Design the beam that joins both front arms of a folding drone to its frame. The datum is the point where the two arm axes cross on the mid-plane; y is rearward, z up.

Each arm ends in a 28 mm spigot, 25.5 mm long, whose shoulder sits at x ±88, y -37.4. The arms point outward and 23° forward. One M4 screw from above holds each spigot, 14 mm inside the shoulder. A 6 mm cable passes from each arm to the middle, its XT30 plug first; a split rubber grommet for a 14 mm hole is then sprung in round it.

The frame's shelf lies at z -16.5, with 4 mm dowels at (±12, -6) and M4 screws from below at (±24, -7) and (±14, -18). Two payload struts are screwed on from the front with M4 at x ±16, z 5, each through an 8 mm spacer tube, 17.4 mm long, that stands on a face at y -32. An electronics shelf lies at z 17.

Each rotor pod lifts up to 71 N, 308 mm beyond the shoulder. 100 beams a year.

The arm's moment at the shoulder is 71 N x 0.308 m = 22 N m. I take it on two lands in each socket, 5.5 mm long with centres 20.5 mm apart, so each carries about 1.1 kN over the spigot's width. Between and behind the lands the socket is undercut, because metal there only adds mass.

One V-shaped beam, milled from a 6061-T6 block, holds both sockets at their angle; they are bored on an angle plate. It is 33 mm high, which the shelves above and below allow. Outside the middle it is a square tube. Over the frame it opens to a trough with 2 mm walls, where the cables are reached.

The trough's floor is 6 mm thick at screws and dowels and along its edges, and 2 mm elsewhere. One dowel has a round hole and the other a slot, so small errors in pitch don't bind. The front wall thickens to 8 mm for the struts' threads.

The part in CadQuery (millimetres):

```python
"""Front spar. Its origin is the brief's datum; FRONT_MOUTH and STRUT_TOP are in the whole drone's axes, whose origin lies elsewhere."""

import math
import cadquery as cq

SLIP = 0.04
CLEAR = {2: 2.4, 2.2: 2.6, 2.9: 3.4, 3: 3.4, 4: 4.5}  # clearance holes
SUNK_HEAD = 2.24
FRONT_MOUTH, FRONT_SWEEP = (88, -165, 304), 23  # where an arm leaves its spar; degrees from x
SPAR_NOTCH = 24
SMALL_CUTTER_R = 3.2
SPAR_H, SPAR_CHAMFER, SPAR_WEB, SPAR_FLOOR = 33, 5, 32, 6
SPAR_WALL, SPAR_SKIN, SPAR_BOSS, SPAR_PAD, SPAR_CORNER_R = 2, 2, 8, 4.5, 4.5  # over the frame a spar is a trough, whose floor is full only at screws, dowels and edges
SPAR_HOLLOW, SPAR_HOLLOW_R, SPAR_HOLLOW_TO, SPAR_LAND = 30, 9, 35, 5.5  # a spar is undercut to a square tube between and behind the two lands of a socket
SPAR_SCREWS, SPAR_DOWELS = [(-24, -7), (24, -7), (-14, -18), (14, -18)], [(-12, -6), (12, -6)]
DOWEL_D, DOWEL_SLOT = 4, 5  # the first dowel places a spar; the second lies in a slot, and only keeps it from turning
SPIGOT_D, SPIGOT_L, ROOT_SCREW_AT = 28, 26, -14
WIRE_BORE = 14
STRUT_TOP = (16, -177, 309)

SWEEP = math.radians(FRONT_SWEEP)
DX, DY = math.cos(SWEEP), -math.sin(SWEEP)  # the right arm's direction
MOUTH_X, MOUTH_Y = FRONT_MOUTH[0], FRONT_MOUTH[0] * DY / DX
DEPTH = round((MOUTH_X - SPAR_HOLLOW_TO) / DX)  # how deep a socket's hollow goes
BOTTOM = -SPAR_H / 2


def both(x, *rest):
    return [(s * x, *rest) for s in (1, -1)]


def along_arm(z, across=0):
    """A point on the right arm, z out from its mouth and so far to the rear of its axis."""
    return MOUTH_X + z * DX - across * DY, MOUTH_Y + z * DY + across * DX


def spar_outline():
    """The V with its flat web, seen from above."""
    rise = SPAR_H / 2 / DX
    side = [((SPAR_WEB - rise) / math.tan(SWEEP), -SPAR_WEB), along_arm(0, -SPAR_H / 2), along_arm(0, SPAR_H / 2)]
    return (
        cq.Workplane("XY")
        .polyline([*side, (0, rise), *[(-x, y) for x, y in side[::-1]]])
        .close()
        .extrude(SPAR_H / 2, both=True)
        .edges("|Z")
        .filter(lambda e: abs(e.Center().x) < side[0][0] + 1)
        .fillet(16)
    )


def spar_room(wall, z, height):
    """What lies between the two bulkheads, so far inside the spar's sides."""
    half = SPAR_H / 2 - wall
    x, y = along_arm(-DEPTH - SPAR_WALL)
    front_y = wall - SPAR_WEB
    side = [(x + (front_y - y) * math.tan(SWEEP), front_y), along_arm(-DEPTH - SPAR_WALL, half)]
    return (
        cq.Workplane("XY", origin=(0, 0, z))
        .polyline([*side, (0, half / DX), *[(-px, py) for px, py in side[::-1]]])
        .close()
        .extrude(height)
    )


def spar_pocket():
    """The trough, whose front wall thickens for the strut's tapped holes."""
    z = BOTTOM + SPAR_FLOOR
    bosses = (
        cq.Workplane("XY", origin=(0, 0, z))
        .pushPoints(both(STRUT_TOP[0] + SPAR_BOSS, -SPAR_WEB))
        .rect(3 * SPAR_BOSS, 2 * SPAR_BOSS)
        .extrude(SPAR_H)
    )
    return (
        spar_room(SPAR_WALL, z, SPAR_H)
        .cut(bosses)
        .edges("|Z")
        .filter(lambda e: e.Center().y < SPAR_WALL - SPAR_WEB + 0.1 or abs(e.Center().x) > SPAR_SCREWS[1][0])
        .fillet(SPAR_CORNER_R)
    )


def spar_floor_pocket():
    """The thin floor between and behind the screws' pads."""
    x, y = SPAR_DOWELS[1]
    z = BOTTOM + SPAR_SKIN
    pads = (
        cq.Workplane("XY", origin=(0, 0, z))
        .pushPoints(both(x - SPAR_PAD + SPAR_H / 2, y + SPAR_PAD - SPAR_H / 2))
        .rect(SPAR_H, SPAR_H)
        .extrude(SPAR_FLOOR)
        .edges("|Z")
        .fillet(SPAR_PAD)
    )
    return (
        spar_room(SPAR_CHAMFER + 0.5, z, SPAR_FLOOR)
        .cut(pads)
        .edges("|Z")
        .edges("<X or >X or <Y or >Y")
        .fillet(SMALL_CUTTER_R)
    )


def slab(w, h, radius, z0, z1):
    return (
        cq.Workplane("XY", origin=(0, 0, z0))
        .box(w, h, z1 - z0, centered=(True, True, False))
        .edges("|Z")
        .fillet(radius)
    )


def spar_socket():
    """All that is cut from the right mouth inwards."""
    r = SPIGOT_D / 2
    socket = (
        cq.Workplane("XZ")
        .polyline([(0, -SPIGOT_L), (r, -SPIGOT_L), (r, -0.4), (r + 0.4, 0), (0, 0)])
        .close()
        .revolve(360, (0, 0, 0), (0, 1, 0))
        # The first undercut leaves the wall for the root's screw.
        .union(slab(SPIGOT_D + 0.2, SPAR_HOLLOW, SPAR_HOLLOW_R, SPAR_LAND - SPIGOT_L, -SPAR_LAND))
        .union(slab(SPAR_HOLLOW, SPAR_HOLLOW, SPAR_HOLLOW_R, -DEPTH, -SPIGOT_L))
        .union(cq.Workplane("XY").circle(WIRE_BORE / 2).extrude(-(DEPTH + SPAR_WALL + 0.5)))
    )
    mouth = cq.Plane(origin=(MOUTH_X, MOUTH_Y, 0), xDir=(0, 0, 1), normal=(DX, DY, 0))
    return cq.Workplane(obj=socket.val().moved(mouth.location))


beam = (
    spar_outline()
    .faces("|Z")
    .edges()
    .filter(lambda e: abs(abs(e.Center().x) - MOUTH_X) > 0.1)
    .chamfer(SPAR_CHAMFER)
)

# The trough, with the cables' notch
notch = (
    cq.Workplane("XY", origin=(0, 0, BOTTOM + SPAR_FLOOR))
    .box(SPAR_NOTCH, SPAR_H, SPAR_H, centered=(True, False, False))
)
beam = beam.cut(spar_pocket()).cut(notch).cut(spar_floor_pocket())

socket = spar_socket()
beam = beam.cut(socket).cut(socket.mirror("YZ"))

# Screws and dowels in the floor
floor = cq.Workplane("XY", origin=(0, 0, BOTTOM))
beam = (
    beam
    .cut(floor.pushPoints(SPAR_SCREWS).circle(4 / 2).extrude(SPAR_FLOOR))
    .cut(floor.pushPoints(SPAR_DOWELS[:1]).circle(DOWEL_D / 2).extrude(SPAR_FLOOR))
    .cut(floor.pushPoints(SPAR_DOWELS[1:]).slot2D(DOWEL_SLOT, DOWEL_D + SLIP / 2).extrude(SPAR_FLOOR))
)

# Holes for ISO 10642 screws at the arms' roots, and the strut's taps
result = (
    beam
    .copyWorkplane(cq.Workplane("XY", origin=(0, 0, SPAR_H / 2)))
    .pushPoints(both(*along_arm(ROOT_SCREW_AT)))
    .cskHole(CLEAR[4], SUNK_HEAD * 4, 90, depth=5)
    .copyWorkplane(cq.Workplane("XZ", origin=(0, -SPAR_WEB, 0)))
    .pushPoints(both(STRUT_TOP[0], STRUT_TOP[2] - FRONT_MOUTH[2]))
    .hole(4, 10)
)
```
